This cover closes the round mouth of a bench centrifuge. Through it the user checks that the rotor has stopped, then takes it off with one gloved hand, at no more than 10 N. The mouth is 95 mm across; its edge is 5 mm deep and free underneath, and the case's top is flat out to 61.4 mm radius, then rounds over with a radius of 8 mm and falls away at about 54°. Measured from that flat face, the rotor's crest turns 9.9 mm below it at 46 mm radius, and capped tubes rise about 1.3 mm above it at 32 mm. It is splashed with samples and wiped with ethanol or bleach. We need 20,000 a year.

Clear polycarbonate, moulded in a polished tool with a 2 mm wall, shows the rotor. The dome rises about 10 mm to pass over the capped tubes and has a shallow dimple in its middle. A flat rim, 113 mm across, rests on the case. The lip is 94.4 mm across, 0.3 mm free a side, and 6.5 mm long, so it reaches past the mouth's edge. It can't be longer without costing clearance: the rotor's crest is 3.4 mm below it. Two fingers cut in the lip, 6 mm wide and 1 mm thick, carry barbs that reach 0.25 mm under the edge. At rest they only touch it, so the plastic isn't kept strained while it is wiped with ethanol. A tab reaches 16.5 mm beyond the rim and cranks down 2.5 mm; at its tip the case lies nearly 8 mm below it, enough for a fingertip. The crank starts 8 mm beyond the rim, which leaves about 0.5 mm over the case's rounded shoulder. If it started 1 mm further in, it would clear the shoulder by less than 0.1 mm, and the lid's 0.3 mm of side play would be enough to set it on the shoulder and lift the rim. The tab's leverage brings the estimated pull to 3 to 5 N.

The same pull opens the lid while the rotor turns at 4000 rpm, within a finger's reach: as drawn, nothing locks the lid or cuts the motor. Nothing on the lid can prevent that: the case must lock it. The case's designer is asked for a fixed hook that reaches 3 mm over the rim opposite the tab, and a sprung bolt that reaches 4 mm over it, 30 mm round from the tab, each 0.5 mm above the rim. Between them no edge of the lid can rise by 1.5 mm, so the lip stays in the mouth. The rim suits both: it is flat on top from 45 to 55 mm radius all the way round, so turning the lid doesn't free it. With the bolt drawn back, the lid tips up by its tab as before and slides out from under the hook. Three switches in series are to keep the motor off unless the rim is down at the hook, down at the bolt, and the bolt is out. The speed board's designer is asked to draw the bolt back while the timer is off and a sensor at the shaft shows the rotor at rest, and only then, and to feed it from ahead of the timer, so that the lid can be opened after a run, still with one hand. Turning the timer on lets the bolt spring out, and only then can the motor start. The centrifuge mustn't be made without this lock and its switches.

The model, in FreeCAD:

```python
"""Lid."""

import math
import FreeCAD as App
import Part
from FreeCAD import Vector

TOP_Z = 159
MOUTH_R, MOUTH_Z = 47.5, 154
LID_R, LID_RIM, LID_WALL, LIP_R, LIP_H = 56.5, 2.5, 2, 47.2, 6.5
CATCH_W, CATCH_T, CATCH_SLOT, BARB, BARB_RAMP = 6, 1, 1, 0.25, 0.6  # two fingers of the lip snap under the mouth's edge
DOME_R, DOME_H, DIMPLE_R, DIMPLE_DEPTH = 44, 10.5, 19, 3
TAB_W = 11
TAB_R = 73
TAB_DROP = 2.5
ORIGIN, AXIS = Vector(0, 0, 0), Vector(0, 0, 1)


def polygon_face(points, y=0):
    """A face parallel to XZ from (x, z) points."""
    corners = [Vector(x, y, z) for x, z in points]
    return Part.Face(Part.makePolygon(corners + corners[:1]))


def lid_catch():
    """A finger of the lip, whose barb's upper ramp bears on the mouth's lower edge."""
    edge, slope = MOUTH_Z - TOP_Z, BARB / BARB_RAMP
    arc = math.degrees(CATCH_W / LIP_R)
    side = polygon_face([
        (LIP_R - CATCH_T - 0.1, 0),
        (LIP_R - CATCH_T, -LIP_H),
        (LIP_R, -LIP_H),
        (MOUTH_R + BARB, edge - BARB_RAMP),
        (LIP_R, edge + (MOUTH_R - LIP_R) / slope),
        (LIP_R, 0),
    ])
    return side.revolve(ORIGIN, AXIS, arc).rotated(ORIGIN, AXIS, -arc / 2)


def tab_line(z):
    """The tab runs out level, cranks down 0.5 mm clear of the case's shoulder and ends level."""
    return [(LID_R - 3, z), (TAB_R - 8.5, z), (TAB_R - 3.5, z - TAB_DROP), (TAB_R, z - TAB_DROP)]


def lid_tab():
    side = polygon_face(tab_line(0) + tab_line(LID_WALL)[::-1], -TAB_W)
    tab = side.extrude(Vector(0, 2 * TAB_W, 0))
    bends = [e for e in tab.Edges
             if e.BoundBox.YLength > TAB_W and LID_R < e.CenterOfMass.x < TAB_R - 1]
    tab = tab.makeFillet(4, bends)

    height = 4 * TAB_DROP
    plan = Part.makeCylinder(LID_R - 0.1, height, Vector(0, 0, -height / 2))
    plan = plan.fuse(Part.makeBox(TAB_R, TAB_W, height, Vector(0, -TAB_W / 2, -height / 2))).removeSplitter()
    corners = [e for e in plan.Edges
               if e.BoundBox.ZLength > height / 2 and abs(e.CenterOfMass.y) > 1]
    plan = plan.makeFillet(2.5, corners)
    return tab.common(plan)


def arc_centre(a, b, ra, rb):
    """The point in XZ at ra from a and rb from b, on the right of the way from a to b."""
    way = b - a
    length = way.Length
    along = (ra**2 - rb**2 + length**2) / (2 * length)
    aside = math.sqrt(ra**2 - along**2)
    return a + way * (along / length) + Vector(way.z, 0, -way.x) * (aside / length)


def arc_edge(start, centre, end):
    """The shorter arc from start to end."""
    way = (start + end) * 0.5 - centre
    middle = centre + way * ((start - centre).Length / way.Length)
    return Part.Arc(start, middle, end).toShape()


def dimpled_top(floor, crown, rim, dome_r, r):
    """The dimple and its crown rounded by r, with the dome's centre and the point where the dome starts."""
    dimple_r = (crown - floor).Length**2 / (2 * (crown.z - floor.z))
    dimple = floor + Vector(0, 0, dimple_r)
    dome = arc_centre(crown, rim, dome_r, dome_r)
    rounding = arc_centre(dome, dimple, dome_r - r, dimple_r + r)
    start = dimple + (rounding - dimple) * (dimple_r / (dimple_r + r))
    end = dome + (rounding - dome) * (dome_r / (dome_r - r))
    return [arc_edge(floor, dimple, start), arc_edge(start, rounding, end)], dome, end


crown, floor = Vector(DIMPLE_R, 0, DOME_H), Vector(0, 0, DOME_H - DIMPLE_DEPTH)
down = Vector(0, 0, -LID_WALL)
inner_rim = Vector(DOME_R - 0.5, 0, LID_RIM - LID_WALL)
outer_top, outer_dome, outer_start = dimpled_top(floor, crown, Vector(DOME_R, 0, LID_RIM), 90, 10)
inner_top, inner_dome, inner_start = dimpled_top(floor + down, crown + down, inner_rim, 88, 8)

# the dome runs into the flat rim with a radius of 3
foot_r, edge_r = 3, 1.2
foot_z = LID_RIM + foot_r
foot = Vector(outer_dome.x + math.sqrt((90 + foot_r)**2 - (foot_z - outer_dome.z)**2), 0, foot_z)
foot_start = outer_dome + (foot - outer_dome) * (90 / (90 + foot_r))
foot_end = Vector(foot.x, 0, LID_RIM)
edge_start = Vector(LID_R - edge_r, 0, LID_RIM)
edge_end = Vector(LID_R, 0, LID_RIM - edge_r)

edges = outer_top + [
    arc_edge(outer_start, outer_dome, foot_start),
    arc_edge(foot_start, foot, foot_end),
    Part.makeLine(foot_end, edge_start),
    arc_edge(edge_start, Vector(LID_R - edge_r, 0, LID_RIM - edge_r), edge_end),
]
edges += Part.makePolygon([
    edge_end,
    Vector(LID_R, 0, 0),
    Vector(LIP_R, 0, 0),
    Vector(LIP_R - 0.4, 0, -LIP_H),
    Vector(LIP_R - 2, 0, -LIP_H),
    Vector(LIP_R - 2.4, 0, 0),
    inner_rim,
]).Edges
edges += [arc_edge(inner_rim, inner_dome, inner_start)] + inner_top[::-1]
edges.append(Part.makeLine(floor + down, floor))
profile = Part.Face(Part.Wire(edges))

lid = profile.revolve(ORIGIN, AXIS, 360)
lid = lid.fuse(lid_tab()).removeSplitter()
slot_w = CATCH_W + 2 * CATCH_SLOT
slot = Part.makeBox(8, slot_w, LIP_H, Vector(LIP_R - 4, -slot_w / 2, -LIP_H))
lid = lid.cut([slot.rotated(ORIGIN, AXIS, angle) for angle in (90, 270)])
catch = lid_catch()
lid = lid.fuse([catch.rotated(ORIGIN, AXIS, angle) for angle in (90, 270)]).removeSplitter()

result = lid
Part.show(result)
```
